Lentils are scooped from a table top by the front panel of a toy excavator's bucket, which carries the teeth. The panel sits between two side plates 2.5 mm thick, with inner faces 34 mm apart. From its inner edge, where it meets the next panel, each side has a slot 5.9 x 2.7 mm centred at 10 mm, along the panel, and a 2.2 mm hole at 18 mm for a 2 x 8 mm tapping screw. The sides end at about 25 mm, and the teeth must dig ahead of them, no further than 35 mm from the inner edge. Up to 5 N can land on a single tooth. Children handle the bucket, so there may be no sharp points. Yearly quantity: 20,000.

Teeth and panel can be one piece if a single tooth survives 5 N. In 2.5 mm plywood, a tooth 2.47 mm wide at the root and 3 mm high sees 5 x 3/(2.47 x 2.5²/6) = 5.8 MPa. Basswood breaks at about 60 MPa along its grain, so it does, provided that the face grain runs along the teeth. With the grain across them, only the middle one of three equal plies would carry the load, at nine times that stress or 52 MPa, which leaves next to nothing in hand. The panels must therefore be laid out on the sheet with their teeth along the face grain. A laser cuts the whole outline.

The panel is 34 mm wide and 32 mm long with its teeth, about 7 mm beyond the sides, so the teeth meet the lentils first. Twelve teeth fill the width with gaps of 0.4 mm at their roots. Each tapers to a flat tip 1 mm wide instead of a point.

A 6 mm tab on each side sets the panel's place and slope. The screw bites in a slit 1.5 mm wide and 6 mm deep at 18 mm, nearer the teeth, where digging tries to spread the sides.

CAD program (CadQuery, mm):

```python
"""Bucket lip."""

import cadquery as cq

T = 2.5                     # basswood plywood
LEAD_IN = 0.4               # on the corners of every tab
SMALL_PILOT = 1.5
SLIT_L = 6
BUCKET_GAP = 34
BUCKET_TAB = 6
LIP_L = 32
LIP_TAB_X = 10
LIP_SCREW_X = 18
TEETH, TOOTH_H, TOOTH_TIP, TOOTH_GAP = 12, 3, 1, 0.4
BOTH = (-1, 1)


def edge_tabs(body, xs, width, length):
    """Tabs on both side edges of a cross plate."""
    x, y = length / 2, T / 2
    outline = [(-x, -y), (x, -y), (x, y - LEAD_IN), (x - LEAD_IN, y), (LEAD_IN - x, y), (-x, y - LEAD_IN)]
    for tab_x in xs:
        tab = (
            cq.Workplane("XY", origin=(tab_x, (width + T) / 2, 0))
            .polyline(outline).close()
            .extrude(T)
        )
        body = body.union(tab).union(tab.mirror("XZ"))
    return body


def screw_slits(body, x, width):
    """A tapping screw bites into the two faces of each slit."""
    slits = (
        cq.Workplane("XY")
        .pushPoints([(x, s * (width - SLIT_L) / 2) for s in BOTH])
        .rect(SMALL_PILOT, SLIT_L)
        .extrude(T)
    )
    return body.cut(slits)


pitch = (BUCKET_GAP + TOOTH_GAP) / TEETH
root = pitch - TOOTH_GAP

lip = cq.Workplane("XY").box(LIP_L - TOOTH_H, BUCKET_GAP, T, centered=(False, True, False))

tooth = (
    cq.Workplane("XY")
    .polyline([(0, -root / 2), (TOOTH_H, -TOOTH_TIP / 2), (TOOTH_H, TOOTH_TIP / 2), (0, root / 2)])
    .close()
    .extrude(T)
)
for i in range(TEETH):
    lip = lip.union(tooth.translate((LIP_L - TOOTH_H, (i - (TEETH - 1) / 2) * pitch, 0)))

lip = edge_tabs(lip, [LIP_TAB_X], BUCKET_GAP, BUCKET_TAB)
lip = screw_slits(lip, LIP_SCREW_X, BUCKET_GAP)

result = lip
```
